A neon lamp inside a grill's lid must show as an even red light on top. The lens fills one half of an oval opening; a green one from the same tool fills the other. Datum: middle of the opening, x along it.
- Opening: 46.3 × 11.3 mm with round ends, in a 0.4 mm steel panel. A rim 0.65 mm wide round it is raised by 0.3 mm.
- Seat under the panel: 49.3 × 14.3 mm with round ends, 1.2 mm below the panel's underside.
- The seat's rim is open for 5 mm on the long side toward -y, centred at x 11.5, and again half a turn round, for the other lens.
- Light comes up through a 17 × 8 mm window centred at x 12.5.

The light should be visible from the side as well. The lens gets warm, and is wiped with damp cloths. We need 100,000 red and 100,000 green a year.

I injection-mould the lens in tinted polycarbonate, which is clear, tough and stands the warmth. One shape serves both colours, because each is exactly half of the pair, cut straight across the middle.

A flange 1.5 mm wide and 1.2 mm thick fills the seat's depth, so the panel traps the lens without glue or screws. It has no give there, which makes the flange's thickness the size to watch. The gate goes on the flange's edge, where its stub stands in the gap of the seat's rim.

The visible face stands 1 mm above the panel and 0.7 mm above the raised rim, with an edge rounded by 0.8 mm, so it shows from the side. Under it, a 20 × 8 mm hollow leaves a roof of 1.4 mm. Twenty-one small pyramids, 0.6 mm high, point down from that roof and spread the lamp's light.

CAD program (CadQuery, mm):

```python
"""Red lens. Half of the pair; the origin is the middle of the pair, under the flange."""

import cadquery as cq

DRAFT = 1
PANEL_T = 0.4
LENS_L = 46
LENS_W = 11
LENS_PROUD = 1
PRISM_PITCH, PRISM_GRID = 2.2, (7, 3)
FLANGE_W, FLANGE_T = 1.5, 1.2

top = FLANGE_T + PANEL_T + LENS_PROUD
pyramid = (
    cq.Workplane("XY")
    .wedge(2, 0.6, 2, 0.9, 0.9, 1.1, 1.1, centered=(True, False, True))
    .rotate((0, 0, 0), (1, 0, 0), -90)
    .val()
)

flange = (
    cq.Workplane("XY")
    .slot2D(LENS_L + 2 * FLANGE_W, LENS_W + 2 * FLANGE_W)
    .extrude(FLANGE_T, taper=DRAFT)
)
window = (
    cq.Workplane("XY", origin=(0, 0, FLANGE_T))
    .slot2D(LENS_L, LENS_W)
    .extrude(top - FLANGE_T, taper=DRAFT)
    .faces(">Z")
    .edges()
    .fillet(0.8)
)
half = cq.Workplane("XY", origin=(0.02, 0, 0)).box(
    LENS_L, 2 * LENS_W, 2 * top, centered=(False, True, True)
)
lens = flange.union(window).intersect(half)

# A hollow, with prisms that spread the light
middle = LENS_L / 4
hollow = (
    cq.Workplane("XY", origin=(middle - 0.2, 0, 0))
    .placeSketch(cq.Sketch().rect(20, 8).vertices().fillet(2.8))
    .extrude(FLANGE_T, taper=3)
    .faces(">Z")
    .edges()
    .fillet(0.4)
)
prisms = (
    cq.Workplane("XY", origin=(middle, 0, FLANGE_T))
    .rarray(PRISM_PITCH, PRISM_PITCH, *PRISM_GRID)
    .eachpoint(lambda loc: pyramid.moved(loc))
)

result = lens.cut(hollow).union(prisms)
```
